Design the closing panel above a chamfered satellite wall, where the shell leans inward by 15°. It also carries a radiation monitor. Two are needed a year.

Measure from the line where the wall ends and the slope begins, and from the panel's centre.

- Below: the wall panel, 1.52 thick, covers the joint from outside. Two M4 screws at ±50, 30.2 below the line, enter the edge of a deck, which stands 1.52 behind the wall panel's inner face.
- Posts stand flush behind the wall, beyond ±96, up to 35 below the line.
- Above: four M4 screws at ±70, 186 and 203 up the slope, enter a sloping flange. The slope ends at 217.
- Sides: neighbouring panels leave 222 mm at the line and 176 at the top.
- Monitor: 50 mm barrel at 100 up the slope, flange behind, M4 screws at ±31. Mass 0.5 kg, 20 g at launch.
- A pin with an M5 thread stands at 172 up the slope.

The panel closes two planes 15° apart and carries 0.5 × 9.81 × 20 = 98 N. One bent sheet does both, so I laser-cut 1.52 mm 5052-H32, which takes the 2 mm inside bend, and fold it once.

The lower lip reaches 42 mm below the bend and tucks behind the wall panel, so the same two screws hold both sheets to the deck. The lowest 19 mm of the lip are 24 mm narrower on each side; at full width they would run into the posts.

The sloping part tapers from 221.7 to 175.1 mm, which leaves a narrow seam at each neighbour. A 51 mm hole clears the monitor's barrel by 0.5 all round, and its flange bears on the sheet from behind. Screw holes are 4.5 mm for M4 and 5.5 for the pin's M5, to take up errors of bending.

The model, in FreeCAD:

```python
"""Monitor cap: x across from its centre, y up, z outward. The line where the slope begins is at y = 640, z = 0."""

import math
import FreeCAD as App
import Part
from FreeCAD import Vector

GAUGE_PANEL = 1.52
GAUGE_SLAB = 9.53
UNC_2 = 2.18  # the thread #2-56
CLEAR = {UNC_2: 2.3, 3: 3.4, 4: 4.5, 5: 5.5, 6: 6.6, 8: 8.5, 12: 12.5}
CHAMFER = 225
WALL = 640
TOP = 850
LEAN = 15
SEAM = 0.2
RISE = math.tan(math.radians(LEAN))
LIP_Z, LIP_STEP_Z, LIP_RELIEF = 598, 617, 24  # the lip tucks behind the wall panel
PANEL_BEND = 2
CAP_ROW = (-50, 50)
CAP_TOP_SCREWS = [(u, s) for u in (-70, 70) for s in (186, 203)]
CAP_PIN_AT = (0, 172)
BENCH_Z = 605
BENCH_MID = BENCH_Z + GAUGE_SLAB / 2
BELT_S = 100
BELT_D = 50
BELT_SCREW_R = 31


def narrowed(half, inset):
    return half - inset * math.tan(math.pi / 8)


def holes(frame, points, d):
    """Cylinders through the panel, square to the frame."""
    down = frame.Rotation.multVec(Vector(0, 0, -1))
    return [Part.makeCylinder(d / 2, GAUGE_PANEL + 2, frame.multVec(Vector(u, v, 1)), down) for u, v in points]


BELT_SCREWS = [(-BELT_SCREW_R, 0), (BELT_SCREW_R, 0)]
LEANING = App.Placement(Vector(0, WALL, 0), App.Rotation(Vector(1, 0, 0), -LEAN))
CAP_HOLES = [(CLEAR[4], CAP_TOP_SCREWS), (CLEAR[5], [CAP_PIN_AT])]
half = CHAMFER / 2
row = CAP_ROW
drilled = [*CAP_HOLES, (BELT_D + 1, [(0, BELT_S)]), (CLEAR[4], [(u, BELT_S) for u, _ in BELT_SCREWS])]

# The section of the bent sheet, with both arcs about one centre
bend_outside = PANEL_BEND + GAUGE_PANEL
bend_centre = Vector(-half, WALL - bend_outside * math.tan(math.radians(LEAN / 2)), -bend_outside)


def on_bend(radius, angle):
    a = math.radians(angle)
    return bend_centre + Vector(0, radius * math.sin(a), radius * math.cos(a))


outer_top = Vector(-half, TOP, (WALL - TOP) * RISE)
inner_top = outer_top + LEANING.Rotation.multVec(Vector(0, 0, -GAUGE_PANEL))
outer_lip = Vector(-half, LIP_Z, 0)
inner_lip = Vector(-half, LIP_Z, -GAUGE_PANEL)
outer = [on_bend(bend_outside, a) for a in (LEAN, LEAN / 2, 0)]
inner = [on_bend(PANEL_BEND, a) for a in (0, LEAN / 2, LEAN)]
section = Part.Wire([
    Part.LineSegment(outer_top, outer[0]).toShape(),
    Part.Arc(*outer).toShape(),
    Part.LineSegment(outer[2], outer_lip).toShape(),
    Part.LineSegment(outer_lip, inner_lip).toShape(),
    Part.LineSegment(inner_lip, inner[0]).toShape(),
    Part.Arc(*inner).toShape(),
    Part.LineSegment(inner[2], inner_top).toShape(),
    Part.LineSegment(inner_top, outer_top).toShape(),
])
panel = Part.Face(section).extrude(Vector(2 * half, 0, 0))

low, high = (narrowed(half, 2 * GAUGE_PANEL + rise) - 2 * SEAM for rise in (0, (TOP - WALL) * RISE))
side = [(low - LIP_RELIEF, LIP_Z), (low - LIP_RELIEF, LIP_STEP_Z), (low, LIP_STEP_Z), (low, WALL + 1), (high, TOP)]
points = [Vector(u, v, -100) for u, v in side + [(-u, v) for u, v in side[::-1]]]
outline = Part.Face(Part.makePolygon(points + points[:1]))
panel = panel.common(outline.extrude(Vector(0, 0, 200)))

cutters = holes(App.Placement(), [(u, BENCH_MID) for u in row], CLEAR[4])
for d, places in drilled:
    cutters += holes(LEANING, places, d)

result = panel.cut(cutters).removeSplitter()
Part.show(result)
```
